Forty times a year we need a carrier that holds a camera and a compass behind an underwater drone's dome, and supports the nose of the equipment tray with up to 25 N. It slides from behind into a dry flange of 126 mm bore and 46 mm length; taking the tray's front face as datum, the bore starts 4.5 mm ahead of it, the carrier may reach 50 mm ahead, and the tray offers M3 threads 43 mm either side of the axis and 8 mm below it, in two tabs that start 28 mm either side of the axis and end 18 mm below it. Between and below the tabs the carrier may reach 7 mm behind the datum, within 57 mm of the axis. The camera board is 39 mm square with holes 34 mm apart, stands 5 mm behind the datum on the axis and has a 22 mm square lens holder and a lens that ends 17 mm ahead of the board, while the upright compass, 30 mm across and 22 mm high, must sit low and ahead with its lead brought out behind, leaving 80 degrees of view.

The camera must look out of a bowl that also locates the tray, so one printed resin part, painted, combines both.

Two rings, 125.2 mm across, bear in the 126 mm bore with 0.4 mm of play all round. They lie 30 mm apart, which keeps the carrier from tilting. Between them the wall draws in, so only the rings touch.

The floor is 2.5 mm thick, with a 30 x 26 mm window for the lens holder. Four bosses behind it, 5 mm tall, take the camera's tapping screws. Two holes in the floor pass the M3 screws into the tray.

The compass stands on a flat pad 53 mm below the axis. Its top is then 31 mm below the axis, which leaves 44° of view downward from the lens's front. Behind it the floor steps back 7 mm into a niche, where the lead turns and leaves through a slot.

The model, in build123d:

```python
"""Camera carrier. Z points forward from the front of the floor, which lies 2.5 mm ahead of the tray's front face, and Y points up. Its two rings bear in the front flange and hold up the tray's nose.

Sizes named _Y count aft along the drone's hull from its middle, and those named _Z count up from its axis."""

from build123d import *

CARRIER_RIM_Y, CARRIER_FLOOR_Y, CARRIER_D, CARRIER_FLOOR_D, CARRIER_WALL = -158, -112, 125.2, 108, 2.5
CAMERA_WINDOW, CAMERA_HOLES, CAMERA_BOSS = (30, 26), 34, 5
NICHE_Z, NICHE_DEPTH, NICHE_RIB_X = -29, 7, 6
COMPASS_D = 30
COMPASS_Y = -138
COMPASS_Z = -53
COMPASS_LEAD_X = 23
CARRIER_SCREW_X, TAB_SCREW_Z = 43, -8
CLEAR = {2.5: 2.9, 3: 3.4, 4: 4.5, 5: 5.5, 6: 6.6}
ON_Z = (Align.CENTER, Align.CENTER, Align.MIN)
UNDER_Z = (Align.CENTER, Align.CENTER, Align.MAX)


def corners(size, y=0):
    return [(sx * size[0] / 2, y + sy * size[1] / 2) for sx in (-1, 1) for sy in (-1, 1)]


def section(points, plane=Plane.XZ):
    """A closed outline of straight lines; on Plane.XZ it is the (radius, z) section of a round piece."""
    with BuildSketch(plane) as sketch:
        with BuildLine():
            Polyline(*points, close=True)
        make_face()
    return sketch.sketch


rim, floor, depth, wall = CARRIER_D / 2, CARRIER_FLOOR_D / 2, CARRIER_FLOOR_Y - CARRIER_RIM_Y, CARRIER_WALL
with BuildPart() as bowl:
    Cone(floor, rim - 2, depth, align=ON_Z)
    # Pad for the compass
    with Locations((0, COMPASS_Z, CARRIER_FLOOR_Y - COMPASS_Y)):
        Box(CARRIER_D, rim, COMPASS_D - 6, align=(Align.CENTER, Align.MAX, Align.CENTER), mode=Mode.SUBTRACT)
with BuildPart() as carrier:
    revolve(section([(0, depth), (rim - 0.5, depth), (rim, depth - 0.5), (rim, depth - 8), (floor + 4, 9), (rim - 0.5, 8.5), (rim, 8), (rim, 4), (floor + 2, -wall), (0, -wall)]), Axis.Z)
    add(bowl.part, mode=Mode.SUBTRACT)
    # Niche behind the compass, with its rib and the hole for the lead
    with BuildSketch():
        Circle(floor + 1.5)
        split(bisect_by=Plane.XZ.offset(-NICHE_Z - 2))
    extrude(amount=-NICHE_DEPTH - 2)
    with BuildSketch():
        Circle(floor - 0.5)
        split(bisect_by=Plane.XZ.offset(-NICHE_Z))
        with Locations((NICHE_RIB_X, 0)):
            Rectangle(4, CARRIER_D, mode=Mode.SUBTRACT)
    extrude(amount=-NICHE_DEPTH, mode=Mode.SUBTRACT)
    with Locations((-COMPASS_LEAD_X, NICHE_Z, -wall - 2.2)):
        Box(6, 8, 4, mode=Mode.SUBTRACT)
    # Camera window and bosses, and the screws into the tray
    with Locations([(*p, -wall) for p in corners((CAMERA_HOLES, CAMERA_HOLES))]):
        Cylinder(2.75, CAMERA_BOSS, align=UNDER_Z)
        with Locations((0, 0, 1)):
            Cylinder(0.85, CAMERA_BOSS + 1, align=UNDER_Z, mode=Mode.SUBTRACT)
    with BuildSketch():
        RectangleRounded(*CAMERA_WINDOW, 2)
        with Locations((CARRIER_SCREW_X, TAB_SCREW_Z), (-CARRIER_SCREW_X, TAB_SCREW_Z)):
            Circle(CLEAR[3] / 2)
    extrude(amount=-wall, mode=Mode.SUBTRACT)

result = carrier.part
```
